A drive pinion hangs behind a gantry's bridge on an upright steel plate, the hanger. The hanger is welded at right angles to the bridge's 6 mm wall. Alone, it would twist on that thin wall, so it needs a brace.

Datum: the corner between wall and hanger's back face; x along the wall, y away from it.
- The hanger reaches to y 188.
- An upright cheek plate, welded to the hanger, runs along y 188 from x 0 to 110 and needs an edge to hang from.
- The pinion shaft's axis is at y 94, 90 mm below the hanger's outer top edge. A 104 mm coupling turns on it.
- A cable tray passes just above that top edge.

The rack pushes the pinion along y with up to 4,290 N, 80 mm beyond the hanger's back face. 120 a year.

The push acts beside the hanger, so it twists it: 4,290 N × 80 mm = 343 N m. A flat plate lying level in the corner takes this in its own plane, where it is stiffest.

Its leg on the wall is 240 mm long. That turns the twist into about 1,430 N at the far end of the leg, spread along a weld, instead of bending the wall in one line. Its other leg covers the hanger's full 188 mm.

The outer edge runs straight for 110 mm, to carry the cheek. From there the plate slopes back to the wall and ends in a blunt 12 mm tip, which a weld can run round without burning it away.

It is laser-cut from 8 mm S355. At that thickness it fits between the coupling, which reaches 52 mm above the axis, and the tray above the hanger.

CAD program (CadQuery, mm):

```python
"""Hanger gusset."""

import cadquery as cq


def both(half, middle=0):
    return [middle - half, middle + half]


BRIDGE_X = -170
BRIDGE_W = 200
BRIDGE_FRONT, BRIDGE_BACK = both(BRIDGE_W / 2, BRIDGE_X)
X_SHAFT_X = BRIDGE_BACK + 94
HANGER_HALF = X_SHAFT_X - BRIDGE_BACK
BRACE_T, BRACE_L, BRACE_W, BRACE_TIP, CHEEK_L = 8, 240, 2 * HANGER_HALF, 12, 110  # a gusset and a cheek box each pinion's hanger in
length = BRACE_L
width = BRACE_W
tip = CHEEK_L

plate = (
    cq.Workplane("XY")
    .polyline([(0, 0), (length, 0), (length, BRACE_TIP), (tip, width), (0, width)])
    .close()
    .extrude(BRACE_T)
)

result = plate
```
